Please design a small bracket that stands on the side of a robot's forearm and guides two hoses to the gripper.

The forearm offers two machined round pads, 40 across, in one plane, each with an M12 thread 22 deep. Take the first as zero; the second lies 70 further along the arm and 8 lower. Two bought hose clamps, each on an M10 stud 10 long, go on the outside of the bracket: one 45 along and 183 up, the other 5 back and 133 up.

The hoses swing with every move and pull on each clamp with up to 150 N in any direction. Wood dust, indoor air. Parts up to 300 long can go in our tumbler for deburring. One on each robot, 300 robots a year.

Everything lies in one plane, so a flat plate will do and nothing needs folding. The clamps decide its thickness: 10 mm lets their studs screw in over a full diameter, without nuts behind.

Strength is then no issue. With both hoses pulling sideways, the plate bends most at its screws, with 150 × (183 + 133) = 47 N m. Beside the two holes about 88 mm of its width is left there: 47,400 / (88 × 10² / 6) = 32 MPa. S235 is enough.

The outline is drawn round the holes, with 22 mm radius at the pads and 28 mm at the clamps. One side is hollowed with a 100 mm radius, which removes plate that carries nothing.

The holes for the M12 screws are 13 mm, which leaves room for the castings' tolerance. The plate is laser cut, tapped, tumbled and painted. It is about 240 mm tall, so it fits the tumbler, which rounds the edges that a hose might rub on.

The part in FreeCAD (millimetres):

```python
"""Hose post. X runs along the arm, Y up, and Z outward from the faces of the pads; the first pad's thread is at (990, 32)."""

import math
import FreeCAD as App
import Part
from FreeCAD import Vector


def polar(r, angle, about=(0, 0)):
    return Vector(about[0] + r * math.cos(math.radians(angle)), about[1] + r * math.sin(math.radians(angle)), 0)


CLAMP_STUD = 10
POST_SCREWS = [(990, 32), (1060, 24)]
BOOM_T = 10
POST_CLAMPS = [(1035, 215), (985, 165)]


def belt(circles):
    """The outline of tangents and arcs that runs anticlockwise round circles (x, y, r); a negative r is a hollow."""
    pairs = list(zip(circles, circles[1:] + circles[:1]))
    leaves = [math.degrees(math.atan2(b[1] - a[1], b[0] - a[0]) - math.asin((b[2] - a[2]) / math.dist(a[:2], b[:2]))) - 90 for a, b in pairs]
    edges = []
    for k, (a, b) in enumerate(pairs):
        turn = (leaves[k] - leaves[k - 1]) % 360 - 360 * (a[2] < 0)
        edges.append(Part.Arc(*[polar(a[2], leaves[k - 1] + turn * f, a) for f in (0, 0.5, 1)]).toShape())
        edges.append(Part.LineSegment(polar(a[2], leaves[k], a), polar(b[2], leaves[k], b)).toShape())
    return Part.Face(Part.Wire(edges))


def pierce(points, d):
    """Round holes through the plate."""
    return [Part.makeCylinder(d / 2, BOOM_T + 2, Vector(x, y, -1)) for x, y in points]


blank = belt([(*POST_SCREWS[0], 22), (*POST_SCREWS[1], 22), (1150, 125, -100), (*POST_CLAMPS[0], 28), (*POST_CLAMPS[1], 28)])
thickness = BOOM_T

part = blank.extrude(Vector(0, 0, thickness))
result = part.cut(pierce(POST_SCREWS, 13) + pierce(POST_CLAMPS, CLAMP_STUD))
Part.show(result)
```
